- Supports the lower, floating end of a 12 mm ball screw in a narrow channel.
- Datum: x from the module's lower end, negative inward; y from the centreline; z from its back. Screw on z 51.
- Bearing 22 outside, 7 wide, x −25.5 to −18.5, free to slide endwise.
- Channel: floor z 9, inner walls y ±32, M5 screws from below at x −18, y ±20.5. A kerb 3 high has its locating face at y −13.
- End plate at x −5: M4 screws at y ±20.5, z 36.
- Cover on z 73.5, lips inside at y ±25 down to z 71: M3 at x −13, y ±12.5.
- Two M4 buffers, 10 in diameter, face the carriage from x −31. The nut's nipple sweeps the upper +y corner.
- The nut's M4 screws, on a 32 circle at 0, 45, 135 and 180°, are tightened from this end.
- Peak push on the buffers 1.1 kN. 200 a year.

The bearing has to lie on the line set by the kerb, so feet and bore are cut in one set-up. The block is milled from 6061-T6, 26 mm thick.

Two legs stand astride the kerb, and the inner face of one bears on it. The arch between them rises to z 19, clear of the kerb. The body is 60 mm wide, 2 mm off each wall. Its top edges are bevelled by 8 mm to let the cover's lips down.

The 22 mm bore runs right through without a shoulder, so the bearing can move as the screw warms. Four 4.5 mm holes round it let a key reach the nut's screws when the carriage is run down to this end; they leave 2.75 mm of metal to the bore.

The buffers are not level. The one at −y sits high, at z 64.5. The one at +y drops to z 42.5 so that the nut's nipple passes over it.

The part in OpenSCAD (millimetres):

```openscad
// Z idle block.

$fn = 96;

KERB_H = 3;
COVER_T = 2.5;
Z_HEIGHT = 76;
Z_AXIS = 51;
Z_CAP_T = 5;
Z_FLOOR = 9;
Z_KERB = 3;
Z_COVER_SCREW_END = 13;
Z_COVER_SCREW_Y = 12.5;
Z_BLOCK_HALF = 30;  // half the body's width
Z_BEVEL = 8;        // the bevel for the cover's lips
Z_LEG_Y = 20.5;
Z_IDLE_T = 26;
Z_CAP_SCREW_Z = 36;
Z_BUFFER_AT = [21.5, 64.5];
Z_LOW_BUFFER_AT = [24.5, 42.5];  // at the idle end the +y buffer lies under the nut's nipple

// Profile rail, size 20
Z_GUIDE_RAIL_W = 20;

// Rolled ball screw with flanged nut, and its idle bearing
Z_SPINDLE_PCD = 32;
Z_SPINDLE_BOLT = 4;
Z_SPINDLE_ANGLES = [0, 45, 135, 180];
Z_SPINDLE_IDLE_D = 22;  // 608

Z_ROOF = Z_HEIGHT - COVER_T;
Z_TUNNEL = Z_GUIDE_RAIL_W / 2 + Z_KERB;
Z_IDLE_FACE = -Z_CAP_T - Z_IDLE_T;
SIDES = [-1, 1];

PITCH = [[3, 0.5], [4, 0.7], [5, 0.8]];
CORE = [[3, 2.5], [4, 3.3], [5, 4.2]];
CLEARANCE = [[3, 3.4], [4, 4.5], [5, 5.5]];
CONE = tan(31) / 2;  // a 118 degree point, for each mm of diameter
LEAD_IN = 0.5;

Z_IDLE_X = Z_IDLE_FACE + Z_IDLE_T / 2;
Z_ARCH = Z_FLOOR + KERB_H + 7;
Z_ARCH_R = 6.5;

eps = 0.01;

// Holes have their mouths at z = 0 and go down.
module tapped(size, depth) {
    r = size / 2;
    core = lookup(size, CORE) / 2;
    drilled = depth + 3 * lookup(size, PITCH);
    rotate_extrude()
        polygon([
            [0, eps], [r, eps], [r, -depth], [core, -depth],
            [core, -drilled], [0, -drilled - 2 * core * CONE]
        ]);
}

module plain(size, depth) {
    translate([0, 0, -depth - 1])
        cylinder(d = lookup(size, CLEARANCE), h = depth + 1 + eps);
}

// A bore with a lead-in, from z = 0 upwards.
module bore(d, depth, lead_in = LEAD_IN) {
    translate([0, 0, -eps]) {
        cylinder(d = d, h = depth + 2 * eps);
        cylinder(r1 = d / 2 + lead_in + eps, r2 = d / 2, h = lead_in + eps);
    }
}

module tunnel() {
    // rounded at the top; the lower end lies below the block
    offset(r = Z_ARCH_R) offset(delta = -Z_ARCH_R)
        translate([-Z_TUNNEL, 0])
            square([2 * Z_TUNNEL, Z_ARCH]);
    // bevels at the floor
    polygon([
        [-Z_TUNNEL - LEAD_IN - eps, Z_FLOOR - eps],
        [Z_TUNNEL + LEAD_IN + eps, Z_FLOOR - eps],
        [Z_TUNNEL, Z_FLOOR + LEAD_IN],
        [-Z_TUNNEL, Z_FLOOR + LEAD_IN]
    ]);
}

// The block stands astride the kerb, with one leg against it.
module z_idle_section() {
    difference() {
        polygon([
            [-Z_BLOCK_HALF, Z_FLOOR],
            [Z_BLOCK_HALF, Z_FLOOR],
            [Z_BLOCK_HALF, Z_ROOF - Z_BEVEL],
            [Z_BLOCK_HALF - Z_BEVEL, Z_ROOF],
            [-Z_BLOCK_HALF + Z_BEVEL, Z_ROOF],
            [-Z_BLOCK_HALF, Z_ROOF - Z_BEVEL]
        ]);
        tunnel();
    }
}

difference() {
    translate([Z_IDLE_FACE, 0, 0])
        rotate([90, 0, 90])
            linear_extrude(height = Z_IDLE_T)
                z_idle_section();

    // bearing
    translate([Z_IDLE_FACE, 0, Z_AXIS])
        rotate([0, 90, 0])
            bore(Z_SPINDLE_IDLE_D, Z_IDLE_T);

    // buffers
    for (p = [[-Z_BUFFER_AT[0], Z_BUFFER_AT[1]], Z_LOW_BUFFER_AT])
        translate([Z_IDLE_FACE, p[0], p[1]])
            rotate([0, -90, 0])
                tapped(4, 7);

    // way to the nut's screws
    for (a = Z_SPINDLE_ANGLES)
        translate([Z_IDLE_FACE, Z_SPINDLE_PCD / 2 * cos(a), Z_AXIS + Z_SPINDLE_PCD / 2 * sin(a)])
            rotate([0, -90, 0])
                plain(Z_SPINDLE_BOLT, Z_IDLE_T);

    for (side = SIDES) {
        // end plate
        translate([-Z_CAP_T, side * Z_LEG_Y, Z_CAP_SCREW_Z])
            rotate([0, 90, 0])
                tapped(4, 8.5);

        // channel
        translate([Z_IDLE_X, side * Z_LEG_Y, Z_FLOOR])
            rotate([180, 0, 0])
                tapped(5, 12.5);

        // cover
        translate([-Z_COVER_SCREW_END, side * Z_COVER_SCREW_Y, Z_ROOF])
            tapped(3, 6.5);
    }
}
```
